- Closes the top of the cable space at the rear of a robot's base, and comes off for service.
- Datum: midway between the two front screws, on the tower's flat top; x across, y to the rear.
- The cast tower has M8 threads at x = ±154, y = 0 and 80. Its top is 336 mm wide and reaches from y = -38 to 100.
- Behind it stands a folded sheet hood, 342 mm wide outside. The top edge of its sloping panel lies at y = 170, 1 mm below the tower's top. The top edges of its sides lie 8 mm below the tower's top.
- Parts of the turning column pass 25 mm above the tower, and come as near as y = -50 at its level. The tool's hose, 80 mm thick, turns with them and hangs lower: with the arm stretched forward, its underside dips to 33 mm below the tower's top and sweeps across from y = 118 to 198.
- The electronics below have sealed covers of their own. Splashes, dust, and hands at service.
- 200 a year.

Since the electronics are sealed separately, this lid only has to shed splashes and keep fingers out. From above, a flat sheet does that: 3 mm DC01, laser-cut, edges broken and powder-coated. At the sides it needs the hood's help: with the hood's sides 8 mm below the tower's top, a slot of 8 mm stays open behind the tower on each side, too narrow for a finger but not for a splash. The hood's designer is asked to cut them 7 mm higher there, level with the panel's edge, before lid and hood are made. That leaves a slit of 1 mm under the sheet, and the electronics' own covers keep out what seeps through it.

It is 342 mm wide, flush with the hood's sides, and runs from y = -28 to 174. The last 4 mm overhang the sloping panel, so that drips fall outside. The front edge stays 22 mm clear of the turning column.

Four M8 screws hold it to the tower, in 9 mm holes. Behind the rear pair the sheet reaches 94 mm without a fastener. Pressed down, it comes to rest on the hood's edge after 1 mm, so it needs no fold to stiffen it. Sheet and screw heads together stand 11 mm high, under the 25 mm that the column leaves. The hose does not clear the lid unaided: it hangs 36 mm below the sheet's upper face, and drags over lid and hood when the column turns it past them. No lid can duck under it, since the hood's edge stands in its way too. The column's designer is therefore asked for a holder, also before lid and hood are made, that carries the hose at least 56 mm higher at every angle of the arm, so that it passes with 56 - 36 = 20 mm of air. The holder must keep the same 20 mm, so no part of it may come lower than 23 mm above the tower's top, or than 11 + 20 = 31 mm where it passes over the screw heads. The corners are rounded by 8 mm for the hands that lift it. Neither the hood's higher sides nor the hose's holder changes the lid's own shape.

CAD program (build123d, mm):

```python
"""Hood lid. The origin is on the axis of the robot's base, level with the tower's top; the brief's datum lies at y = 300."""

import math
from collections import namedtuple
from build123d import *

PITCH = {3: 0.5, 4: 0.7, 5: 0.8, 6: 1, 8: 1.25, 10: 1.5, 12: 1.75, 16: 2, 20: 2.5, 24: 3}
TAP_DRILL = {3: 2.5, 4: 3.3, 5: 4.2, 6: 5, 8: 6.8, 10: 8.5, 12: 10.2, 16: 14, 20: 17.5, 24: 21}
CLEAR = {3: 3.4, 4: 4.5, 5: 5.5, 6: 6.6, 8: 9, 10: 11, 12: 13.5, 16: 17.5, 20: 22, 24: 26}
STOCK = 3  # on cast faces that are machined
FINE_PITCH = 1.5
LEAD_IN = 0.8
WAYS = {"+X": (1, 0, 0), "-X": (-1, 0, 0), "+Y": (0, 1, 0), "-Y": (0, -1, 0), "+Z": (0, 0, 1), "-Z": (0, 0, -1)}
ADD = Mode.ADD
CUT = Mode.SUBTRACT
Seat = namedtuple("Seat", "at up d depth inner fit lead", defaults=(STOCK + 1, 0, False, (LEAD_IN, 45)))
Pad = namedtuple("Pad", "at up w h depth r", defaults=(STOCK + 1, 10))
Hole = namedtuple("Hole", "at up d depth kind", defaults=("drill",))
Back = namedtuple("Back", "at up d sweep disc wide", defaults=(180, 80, 5))
BackSpot = namedtuple("BackSpot", "at up d bore wide", defaults=(5,))


def way(up):
    return Vector(WAYS.get(up, up)).normalized()


def facing(at, up="+Z", x=None):
    """The place whose z points along up."""
    x = x or ((0, 1, 0) if up in ("+X", "-X") else (1, 0, 0) if up in WAYS else None)
    return Plane(origin=at, x_dir=x, z_dir=way(up)).location


def polar(r, angle, centre=(0, 0)):
    return centre[0] + r * math.cos(math.radians(angle)), centre[1] + r * math.sin(math.radians(angle))


def lead_length(lead):
    return lead[0] / math.tan(math.radians(lead[1]))


def thread_pitch(hole):
    return FINE_PITCH if hole.kind == "fine" else PITCH[hole.d]


def drill_size(hole):
    return {"tap": TAP_DRILL.get(hole.d), "fine": hole.d - FINE_PITCH, "ream": hole.d - (0.2 if hole.d <= 13 else 0.5)}.get(hole.kind, hole.d)


def drilled_depth(hole):
    return hole.depth + (2.5 * thread_pitch(hole) if hole.kind in ("tap", "fine") else 0)


def outline(points, r=0):
    """A face through corners (x, y) or (x, y, radius)."""
    corners = []
    for before, here, after in zip(points[-1:] + points[:-1], points, points[1:] + points[:1]):
        p, radius = Vector(here[:2]), here[2] if len(here) > 2 else r
        a, b = (Vector(before[:2]) - p).normalized(), (Vector(after[:2]) - p).normalized()
        half = math.radians(a.get_angle(b)) / 2
        run = radius / math.tan(half)
        corners.append((p + a * run, p + (a + b).normalized() * (radius / math.sin(half) - radius), p + b * run) if radius else (p,))
    edges = []
    for here, after in zip(corners, corners[1:] + corners[:1]):
        if len(here) == 3:
            edges.append(Edge.make_three_point_arc(*here))
        if (after[0] - here[-1]).length > 1e-6:
            edges.append(Edge.make_line(here[-1], after[0]))
    face = Face(Wire(edges))
    return face if face.normal_at().Z > 0 else -face


def oblong(x0, x1, y0, y1, r=0):
    return outline([(x0, y0), (x1, y0), (x1, y1), (x0, y1)], r)


def slab(face, axis, start, end, edge=0, draft=0, place=Location(), mode=ADD):
    """Extrudes a sketch along X (sketch: y, z), Y (x, z) or Z (x, y), and rounds both its rims by edge."""
    plane = {"X": Plane.YZ.offset(start), "Y": Plane.XZ.offset(-start), "Z": Plane.XY.offset(start)}[axis]
    along = way("+" + axis)
    with BuildPart(mode=Mode.PRIVATE) as feature:
        sketch = plane * face
        sketch = sketch if sketch.normal_at().dot(along) * (end - start) > 0 else -sketch
        extrude(sketch, abs(end - start), taper=draft)
        if edge:
            ends = feature.faces().sort_by(Axis((0, 0, 0), along))
            fillet(ends[0].edges() + ends[-1].edges(), edge)
    add(feature.part.solid().move(place), mode=mode, clean=False)


def sleeve(d, z0, z1, bore=0, c=0):
    """The profile of a disc or tube, with chamfers c."""
    r, b = d / 2, bore / 2
    if not c:
        return [(b, z0), (r, z0), (r, z1), (b, z1)]
    inside = [(b + c, z1), (b, z1 - c), (b, z0 + c), (b + c, z0)] if b else [(0, z1), (0, z0)]
    return [(r - c, z0), (r, z0 + c), (r, z1 - c), (r - c, z1)] + inside


def cutter(cut):
    if isinstance(cut, Pad):
        return Solid.extrude(oblong(-cut.w / 2, cut.w / 2, -cut.h / 2, cut.h / 2, cut.r), (0, 0, cut.depth))
    if isinstance(cut, Back):
        section = Rot(0, 0, -cut.sweep) * (Plane.XZ * outline(sleeve(cut.d + 2 * cut.disc, -cut.wide, 0, cut.d)))
        ends = [Pos(*polar((cut.d + cut.disc) / 2, s * cut.sweep), -cut.wide) * Solid.make_cylinder(cut.disc / 2 - 0.01, cut.wide) for s in SIDES]
        ring = Solid.revolve(section, 2 * cut.sweep, Axis.Z)
        return ring.fuse(*ends) if cut.sweep < 180 else ring
    if isinstance(cut, Seat):
        r, inner = cut.d / 2, cut.inner / 2
        mouth = [(r, cut.depth - lead_length(cut.lead)), (r + cut.lead[0], cut.depth)] if cut.fit else [(r, cut.depth)]
        profile = [(inner, 0), (r, 0), *mouth, (inner, cut.depth)]
    elif isinstance(cut, BackSpot):
        profile = sleeve(cut.d, -cut.wide, 0)
    else:
        r, depth = drill_size(cut) / 2, drilled_depth(cut)
        steps = dict.fromkeys([(r, -depth), (r, -cut.depth), (cut.d / 2, -cut.depth)])
        profile = [(0, -depth - (cut.kind != "flat") * 0.6 * r), *steps, (cut.d / 2, 0), (0, 0)]
    return Solid.revolve(Plane.XZ * outline(profile), 360, Axis.Z)


def machine(cuts):
    """Takes the seats, pads and holes off the part."""
    add([cutter(cut).locate(facing(cut.at, cut.up)) for cut in cuts], mode=CUT, clean=False)


SIDES = (1, -1)
TOWER_HALF = 168
TOWER_TOP = 318
LID_HOLES = [Hole((s * 154, y, TOWER_TOP), "+Z", 8, 16, "tap") for s in SIDES for y in (300, 380)]
SHEET = 3
HOOD_WIDE = 2 * (TOWER_HALF + SHEET)
LID_LINE = (-HOOD_WIDE / 2, HOOD_WIDE / 2, 272, 474, 8)
LID_CUTS = [Hole((*h.at[:2], SHEET), "+Z", CLEAR[8], SHEET + 1) for h in LID_HOLES]
face = oblong(*LID_LINE)
z0 = 0
z1 = SHEET
cuts = LID_CUTS

with BuildPart() as part:
    slab(face, "Z", z0, z1)
    machine(cuts)

result = part.part
```
